- Face and backbone of a desk robot's core; 20,000 a year.
- Datum: X right, Y up from the widest line, Z forward from the rear joint. Sizes in mm.
- Soft sleeve outside: bore 85 wide, 39 above and 29 below datum, domed 26 forward.
- Two eye rings, foot 31.5 across, at (±19.5, 2, 22.8), splayed 12° outward. Four snap arms each, from 33° above outward, have barbs to radius 17.9, catching 8 behind. A 27.6 lens lands 2 behind.
- Rear shell: tongue 1.5 high, 1 inside the outline; 2 mm screws at (±29, 24.5) and (±23.3, -20.1), reaching Z 6.
- Inner carrier at Z 10: 3.2 pins at (±29.4, 18.7), screws at (±9, 25.5) and (0, -20.5). It holds a screen behind each lens, 0.8 outward of the ring's axis; a foam gasket, 24.2 across, reaches from the screen through the eye pocket's floor to the lens.
- Touch films at brow and chin, 0.2 thick, with 7.5 wide tails entering at Y 19.3 and -14.3.
- Microphone, 5.5 across, at (0, 12.1).
- Loads: 90 N pull per ring, 70 N push per lens.

Everything hangs on this part, so I want it in one piece from a straight-pull mould: ABS, 1.8 mm walls, parted at the rim. The gate sits in a shallow dimple between the eyes, so its scar does not stand proud of the face.

The splayed eyes are the obstacle. Their pockets taper by 13 degrees, 12 for the splay and 1 for draft, so the steel draws straight out. The arm notches open toward the face and shut off at 4 degrees. This leaves ledges, raked 12 degrees, for the barbs without a slide. Short guide walls carry the ledges.

The 5 mm screw bosses are cored from the front by small recesses, which avoids thick plastic behind the visible face. The screws reach 6 mm into them.

The films lie in recesses with a 1.5 mm wall behind them, each a flat with two rolled wings, because film cannot follow a dome. Two side pads key the sleeve against turning.

CAD program (build123d, mm):

```python
"""Front housing."""

import math
from functools import cache
from build123d import *

HOUSING = (42.5, 39, 29, 2.3, 2.5, (26, 0.15, 2.5), (38, 0.45, 2.1))
SLEEVE = (45, 44.6, 33.5, 2.15, 2.45, (27, 0.15, 2.5), (15.5, 0.93, 2))
FACE_Z = HOUSING[5][0]
WALL, DRAFT, RIB_DRAFT = 1.8, 1, 0.6
SHUT_OFF = 4  # the draft where steel shuts on steel
REBATE_WALL = 0.85
TONGUE_H = 1.5
SLEEVE_SKIN = 1.2
KEY_Y, KEY_Z = (3.5, 20.5), 8  # pads on the housing's sides, which key the sleeve
EYE_X, EYE_Y, EYE_Z, SPLAY = 19.5, 2, 22.8, 12
EYE_TAPER = SPLAY + DRAFT  # lets a splayed pocket leave a straight mould
POCKET_D, POCKET_FLOOR, FLOOR_BACK, FLOOR_HOLE_D, SOCKET_D = 32.8, -2, -3.2, 24.6, 35
TAB_ANGLE, TABS = 33, 4
NOTCH_R, NOTCH_W, LEDGE, GUIDE_WALL = (11, 17.3), 4.7, -8, 1.2  # at the ledge, from where a notch widens to the face
BARB_RAKE = 12
SCREEN_X = 0.8  # a screen sits this far outward of its splayed axis, so that from ahead it is centred in the window
FLEX_T = 0.2
PORT_Y, PORT_D = 12.1, 1.5
DIMPLE_Y, DIMPLE_D, DIMPLE_DEPTH, GATE_D = -2.1, 3.7, 0.4, 1.4
PIN_AT, PIN_HOLE_D, PIN_TUBE_D = (29.4, 18.7), 3.6, 5.8
BOSSES = [((29, 24.5), 3), ((23.3, -20.1), 2.4)]  # screw bosses, and the recess that cores each from the front
RECESS_FLOOR_Z = 13
SLOT_W, SLOT_H, BROW_SLOT_Y, CHIN_SLOT_Y = 9, 1.8, 19.3, -14.3
GLUE, BED_MARGIN, BED_WALL, BED_END_Z = 0.03, 0.6, 1.5, 9  # adhesive, and the wall behind a bed
BROW = [(6.8, 19.1, 20), (21.2, 19.3, 0.6), (25.4, 24.2, 10), (27.7, 28.7, 2), (19, 33.3, 25), (9, 35.2, 25)]
CHIN = [(4.6, -15.5, 0.3), (15.6, -15.2, 2.3), (15.6, -22.7, 3.2), (7, -24.2, 20)]
BROW_LIE = (20.1, 24, 24, 6, 18, 52)
CHIN_LIE = (-15.5, 24.1, -36, 4.5, 0, 85)
SWELL_Y = 26  # above this, under the sleeve, the brow's bed rises out of the dome
SCREW_D = 2
PILOT_D = 1.6
BOSS_D = 5
POST_D = 4.4
LEAD_IN = 0.3
MIC_D, MIC_T, MIC_Z, MIC_BOSS_D, MIC_GRIP = 5.5, 2.7, 23.9, 7.6, 0.3
PLATE_FRONT = 10
CARRIER_SCREWS, POST_ROOF = [(-9, 25.5), (9, 25.5), (0, -20.5)], 3.6
SIDES = (-1, 1)
ON_BASE = (Align.CENTER, Align.CENTER, Align.MIN)
UNDER_TOP = (Align.CENTER, Align.CENTER, Align.MAX)
EYE = {side: Location((side * EYE_X, EYE_Y, EYE_Z), (0, side * SPLAY, 0)) for side in SIDES}
NOTCH_ANGLES = range(TAB_ANGLE, 360, 360 // TABS)
BOSS_POINTS = [(side * x, y) for (x, y), _ in BOSSES for side in SIDES]
PIN_POINTS = [(side * PIN_AT[0], PIN_AT[1]) for side in SIDES]


def tan(degrees):
    return math.tan(math.radians(degrees))


def squircle(angle, fullness):
    """The point at that angle on a unit superellipse."""
    c, s = math.cos(math.radians(angle)), math.sin(math.radians(angle))
    r = (abs(c) ** fullness + abs(s) ** fullness) ** (-1 / fullness)
    return r * c, r * s


def ring(points):
    """A smooth closed wire through evenly spread points, upright at the first, which is its widest."""
    upright = Vector(0, Vector(points[1]).Y - Vector(points[-1]).Y, Vector(points[1]).Z - Vector(points[-1]).Z) / 2
    return Wire([Edge.make_spline([*points, points[0]], [upright, upright], parameters=list(range(len(points) + 1)), scale=False)])


def waist_points(form, inset=0):
    """The front outline of an outer form, anticlockwise from the right."""
    half, top, bottom, upper, lower = form[:5]
    points = []
    for angle in range(0, 360, 15):
        height, fullness = (top, upper) if angle < 180 else (bottom, lower)
        x, y = squircle(angle, fullness)
        points.append(Vector(x * (half - inset), y * (height - inset)))
    return points


def waistline(form, inset):
    return Face(ring(waist_points(form, inset)))


def crown_rings(form, inset, angles):
    """Sections of an outer form, from its back (-90) over the waist (0) to its front (90)."""
    rings = []
    for angle in angles:
        depth, flat, fullness = form[5] if angle > 0 else form[6]
        across, along = squircle(angle, fullness)
        rings.append(ring([point * (flat + (1 - flat) * across) + Vector(0, 0, along * (depth - inset)) for point in waist_points(form, inset)]))
    return rings


@cache
def pebble(form, inset=0):
    """An outer form as one lofted solid, or the same so far under its skin."""
    with BuildPart() as body:
        loft([Face(section) for section in crown_rings(form, inset, range(-90, 91, 10))])
    return body.part


def on_face(x, y):
    """The point of the housing's face that lies behind (x, y), and its normal."""
    return max(pebble(HOUSING).find_intersection_points(Axis((x, y, 0), (0, 0, 1))), key=lambda hit: hit[0].Z)


def symmetric(corners):
    """A polygon from the corners (x, y, radius) of its right half."""
    both = corners + [(-x, y, r) for x, y, r in reversed(corners)]
    with BuildSketch() as sketch:
        with BuildLine():
            FilletPolyline([corner[:2] for corner in both], radius=[corner[2] for corner in both], close=True)
        make_face()
    return sketch.sketch


def slot_between(start, end, width):
    """A round-ended slot."""
    run = Vector(end) - Vector(start)
    with BuildSketch() as sketch:
        with Locations(Vector(start) + run / 2):
            SlotCenterToCenter(run.length, width, rotation=math.degrees(math.atan2(run.Y, run.X)))
    return sketch.sketch


def outward(point, width, reach=15):
    """A slot from a boss out through the housing's side."""
    return slot_between(point, Vector(point) + Vector(point).normalized() * reach, width)


def pilot_holes(points, mouth_z, end_z):
    """Cored pilots with a lead-in, for thread-forming screws that enter toward +Z."""
    mouth = PILOT_D / 2 + tan(RIB_DRAFT) * SCREW_D * 2
    with BuildPart() as holes:
        with Locations([(x, y, mouth_z) for x, y in points]):
            Cone(mouth, mouth - tan(RIB_DRAFT) * (end_z - mouth_z), end_z - mouth_z, align=ON_BASE)
            Cone(mouth + LEAD_IN, mouth - 0.05, LEAD_IN, align=ON_BASE)
    return holes.part


def flat_place(lie):
    """The front of an electrode's flat middle, at the root of its tail."""
    y, z, tilt = lie[:3]
    return Location((0, y, z), (-tilt, 0, 0))


def wing_place(lie):
    """Within that flat: where the right wing starts to roll, about its own Y."""
    half, slant = lie[3:5]
    return Location((half, 0), slant)


@cache
def foil_form(lie, under=0):
    """All that lies behind an electrode's front, or behind the surface so far under it."""
    radius = lie[5]
    with BuildPart() as form:
        with BuildSketch(Plane(flat_place(lie) * wing_place(lie) * Rot(X=90))):
            with Locations((0, -radius)):
                Circle(radius - under)
                Rectangle(radius, 2 * (radius - under), align=(Align.MAX, Align.CENTER))
        extrude(amount=FACE_Z, both=True)
        split(bisect_by=Plane.YZ)
        mirror(about=Plane.YZ)
    return form.part


def sleeve_keys():
    """The two side pads, tapering both ways from the parting."""
    with BuildPart() as pads:
        with BuildSketch():
            with Locations([(side * SLEEVE[0], sum(KEY_Y) / 2) for side in SIDES]):
                Rectangle(20, KEY_Y[1] - KEY_Y[0])
        extrude(amount=KEY_Z, both=True, taper=2 * DRAFT)
        add(pebble(SLEEVE, SLEEVE_SKIN), mode=Mode.INTERSECT)
    return pads.part


def brow_swell():
    """Carries the brow electrode on under the sleeve, where the dome falls away from it"""
    with BuildPart() as swell:
        with BuildSketch(Plane.XY.offset(BED_END_Z)):
            add(symmetric(BROW))
            offset(amount=BED_MARGIN - 0.1)
        extrude(amount=FACE_Z - BED_END_Z, dir=(0, 0, 1), taper=DRAFT)
        add(foil_form(BROW_LIE), mode=Mode.INTERSECT)
        split(bisect_by=Plane.XZ.offset(-SWELL_Y), keep=Keep.BOTTOM)
    return swell.part


@cache
def housing_skin(form=HOUSING):
    with BuildPart() as skin:
        add(pebble(form))
        add(sleeve_keys())
        add(brow_swell())
    return skin.part


def notch(angle, top, wall=0):
    """The window for a snap arm, or the wall round it; it opens toward the nose, so that it draws along the mould."""
    inner = NOTCH_R[1] - wall if wall else NOTCH_R[0]
    outer, half = NOTCH_R[1] + wall, NOTCH_W / 2 + wall
    with BuildPart() as shaft:
        for rise in (0, top - LEDGE):
            lean = Vector(-tan(SPLAY) * rise, 0).rotate(Axis.Z, -angle)
            draft = tan(SHUT_OFF) * rise
            r0, r1 = inner + min(lean.X, 0) - draft, outer + max(lean.X, 0) + tan(DRAFT) * rise
            t0, t1 = -half + min(lean.Y, 0) - draft, half + max(lean.Y, 0) + draft
            with BuildSketch(Plane.XY.offset(LEDGE + rise).rotated((0, 0, angle))):
                Polygon((r0, t0), (r1, t0), (r1, t1), (r0, t1), align=None)
        loft(ruled=True)
    return shaft.part


def eye_pocket():
    """The pocket for the right bezel, with its floor opening and four notches."""
    slope, top, end = tan(EYE_TAPER), 3, FLOOR_BACK - 0.3
    with BuildPart() as pocket:
        with Locations((0, 0, POCKET_FLOOR)):
            Cone(POCKET_D / 2 + slope * POCKET_FLOOR, POCKET_D / 2 + slope * top, top - POCKET_FLOOR, align=ON_BASE)
        with Locations((SCREEN_X, 0, end)):
            Cone(FLOOR_HOLE_D / 2, FLOOR_HOLE_D / 2 - slope * end, -end, align=ON_BASE)
        for angle in NOTCH_ANGLES:
            add(notch(angle, top))
    return pocket.part


def eye_socket():
    """The pocket's wall and floor from behind, with a guide and a raked ledge for each barb"""
    slope, rise, run = tan(EYE_TAPER), 5, 2 * GUIDE_WALL
    with BuildPart() as socket:
        with Locations((0, 0, FLOOR_BACK)):
            Cone(SOCKET_D / 2, SOCKET_D / 2 + slope * rise, rise, align=ON_BASE)
        for angle in NOTCH_ANGLES:
            add(notch(angle, FLOOR_BACK + rise, GUIDE_WALL))
            with BuildSketch(Plane.XZ.rotated((0, 0, angle))):
                with Locations((NOTCH_R[1], LEDGE)):
                    Polygon((0, 0), (run, 0), (run, run * tan(BARB_RAKE)), align=None)
            extrude(amount=NOTCH_W, both=True, mode=Mode.SUBTRACT)
    return socket.part


@cache
def face_openings():
    """All that passes through the face: eye pockets, tail slots, microphone port and the carrier's pin holes."""
    with BuildPart() as openings:
        add(EYE[1] * eye_pocket())
        mirror(about=Plane.YZ)
        with BuildSketch(Plane.XY.offset(FACE_Z - 2 * WALL - 0.5)):
            with Locations((0, BROW_SLOT_Y), (0, CHIN_SLOT_Y)):
                Rectangle(SLOT_W, SLOT_H)
        extrude(amount=3 * WALL)
        with Locations((0, PORT_Y, MIC_Z)):
            Cylinder(PORT_D / 2, 2 * WALL, align=ON_BASE)
        with Locations([(x, y, PLATE_FRONT) for x, y in PIN_POINTS]):
            Cone(PIN_HOLE_D / 2 - 0.1, PIN_HOLE_D / 2, 11, align=ON_BASE)
    return openings.part


def foil_beds(wall=0):
    """The shallow recesses in which the electrodes lie, or the same with the wall behind and round them."""
    beds = []
    for corners, lie in ((BROW, BROW_LIE), (CHIN, CHIN_LIE)):
        with BuildPart() as bed:
            with BuildSketch(Plane.XY.offset(BED_END_Z)):
                add(symmetric(corners))
                offset(amount=BED_MARGIN + wall)
            extrude(amount=FACE_Z, dir=(0, 0, 1))
            add(foil_form(lie, FLEX_T + GLUE + wall), mode=Mode.SUBTRACT)
        beds.append(bed.part)
    return beds


@cache
def front_outside():
    """The front housing before it is hollowed."""
    with BuildPart() as front:
        add(housing_skin())
        split(bisect_by=Plane.XY, keep=Keep.TOP)
        add(foil_beds(), mode=Mode.SUBTRACT)
        add(face_openings(), mode=Mode.SUBTRACT)
        for (x, y), recess_d in BOSSES:
            with Locations([(side * x, y, RECESS_FLOOR_Z) for side in SIDES]):
                Cone(recess_d / 2 - 0.1, recess_d / 2, 8, align=ON_BASE, mode=Mode.SUBTRACT)
        with Locations((0, DIMPLE_Y, FACE_Z)):
            Cone(DIMPLE_D / 2 - DIMPLE_DEPTH, DIMPLE_D / 2, DIMPLE_DEPTH, align=UNDER_TOP, mode=Mode.SUBTRACT)
            Cone(GATE_D / 2 + DIMPLE_DEPTH / 2, GATE_D / 2, DIMPLE_DEPTH, align=UNDER_TOP)
    return front.part


@cache
def front_room():
    """The room inside the front housing, round its sockets and bosses"""
    rebate_h = TONGUE_H + 0.3
    with BuildPart() as room:
        add(pebble(HOUSING, WALL))
        split(bisect_by=Plane.XY, keep=Keep.TOP)
        extrude(waistline(HOUSING, REBATE_WALL), amount=rebate_h, dir=(0, 0, 1))
        add(foil_beds(BED_WALL), mode=Mode.SUBTRACT)
        socket = EYE[1] * eye_socket()
        add(socket, mode=Mode.SUBTRACT)
        mirror(socket, about=Plane.YZ, mode=Mode.SUBTRACT)
        # Screw bosses, each tied to the wall
        with BuildSketch():
            with Locations(BOSS_POINTS):
                Circle(BOSS_D / 2)
        extrude(amount=FACE_Z, taper=-DRAFT, mode=Mode.SUBTRACT)
        for point in BOSS_POINTS:
            extrude(Pos(Z=rebate_h + 0.3) * outward(point, 2), amount=FACE_Z, dir=(0, 0, 1), taper=-RIB_DRAFT, mode=Mode.SUBTRACT)
        add(pilot_holes(BOSS_POINTS, 0, RECESS_FLOOR_Z - 1.4))
        # Tubes and posts that take the carrier
        with BuildSketch(Plane.XY.offset(PLATE_FRONT)):
            with Locations(PIN_POINTS):
                Circle(PIN_TUBE_D / 2)
            with Locations(CARRIER_SCREWS):
                Circle(POST_D / 2)
        extrude(amount=FACE_Z, taper=-DRAFT, mode=Mode.SUBTRACT)
        with Locations([(x, y + PIN_TUBE_D / 2, PLATE_FRONT + 0.5) for x, y in PIN_POINTS]):
            Box(3, 2, FACE_Z, align=ON_BASE, mode=Mode.SUBTRACT)
        for point in CARRIER_SCREWS:
            add(pilot_holes([point], PLATE_FRONT, on_face(*point)[0].Z - POST_ROOF))
        # Microphone pocket
        with Locations((0, PORT_Y, MIC_Z - MIC_T)):
            Cone(MIC_BOSS_D / 2, MIC_BOSS_D / 2 + 0.1, 2 * MIC_T, align=ON_BASE, mode=Mode.SUBTRACT)
            Cylinder((MIC_D - MIC_GRIP) / 2, MIC_T, align=ON_BASE)
            Cone(MIC_D / 2 + LEAD_IN, (MIC_D - MIC_GRIP) / 2, 2 * LEAD_IN, align=ON_BASE)
    return room.part


with BuildPart() as housing:
    add(front_outside())
    add(front_room(), mode=Mode.SUBTRACT)

result = housing.part
```
